Gas has to get from a tap to the injector holder of its burner inside a cramped tower. One tube for each of three burners makes 4,500 a year.

Everything lies at one height. x is measured from the tower's centreline, y back from its front.
- Tap outlet: faces −x, end face at x 216, y 35.
- Injector holder: faces +x, end face at x 142, y 93.5. It is loose until the tube is in it and in the tap; tap, tube and holder then slide in together from behind, the holder into an open slot, where a nut clamps it.
- Both have a socket 8 mm deep for an 8 mm tube, and an M12 × 1 compression nut with an olive. A nut reaches 5 mm past the end face and must slide back 8 mm to come free.
- A gas manifold with its strap fills x 181.5 to 213, y 48 to 108.
- Natural gas at 1.0 kPa, 0.07 litres a second; lose next to no pressure.
- Warm surroundings. The two ends may be a little out of line.

The two sockets face each other but are offset by 58.5 mm, so the tube is a Z with two right-angle bends. Soft copper, 8 mm with a 1 mm wall, bends cold, takes an olive well and gives a little if the ends are out of line.

The middle leg runs at x 174, which leaves 3.5 mm to the manifold's strap. Both bends have a 16 mm centreline radius, twice the diameter, so one bending tool makes them.

That radius leaves straights of 34, 26.5 and 24 mm. At the holder there is 11 mm between the nut and the bend, and at the tap 21 mm, so either nut can slide back the 8 mm it needs.

The bore is 6 mm. At 0.07 litres a second the gas moves at 2.5 m/s, and its dynamic pressure is about 2 Pa. Friction along the 135 mm of tube takes about 3 Pa and the two bends a few more, so the loss stays under 1% of the 1,000.

The part in FreeCAD (millimetres):

```python
"""Feed tube."""

import math

import FreeCAD as App
import Part
from FreeCAD import Vector

PANEL_Y = 65
MIXER_BACK = 28.5
TAP_X = 243
OUTLET_Y, OUTLET_X, JET_Y, JET_WALL = 35, TAP_X - 27, PANEL_Y + MIXER_BACK, 125
FEED_D = 8
FEED_T = 1
FEED_R = 16
FEED_X = 174
UNION_DEPTH = 8
HOLDER_HEX = 6
HOLDER_UNION = 11
FEED_END = JET_WALL + HOLDER_HEX + HOLDER_UNION - UNION_DEPTH

start = Vector(OUTLET_X + UNION_DEPTH, OUTLET_Y, 0)
bend1_start = Vector(FEED_X + FEED_R, OUTLET_Y, 0)
bend1_end = Vector(FEED_X, OUTLET_Y + FEED_R, 0)
bend2_start = Vector(FEED_X, JET_Y - FEED_R, 0)
bend2_end = Vector(FEED_X - FEED_R, JET_Y, 0)
end = Vector(FEED_END, JET_Y, 0)

d = FEED_R * math.sqrt(0.5)
bend1_mid = Vector(FEED_X + FEED_R - d, OUTLET_Y + FEED_R - d, 0)
bend2_mid = Vector(FEED_X - FEED_R + d, JET_Y - FEED_R + d, 0)

path = Part.Wire([
    Part.LineSegment(start, bend1_start).toShape(),
    Part.Arc(bend1_start, bend1_mid, bend1_end).toShape(),
    Part.LineSegment(bend1_end, bend2_start).toShape(),
    Part.Arc(bend2_start, bend2_mid, bend2_end).toShape(),
    Part.LineSegment(bend2_end, end).toShape(),
])


def sweep_circle(radius):
    profile = Part.Wire([Part.Circle(start, Vector(-1, 0, 0), radius).toShape()])
    return path.makePipeShell([profile], True, False)


feed = sweep_circle(FEED_D / 2).cut(sweep_circle(FEED_D / 2 - FEED_T))

result = feed
Part.show(result)
```
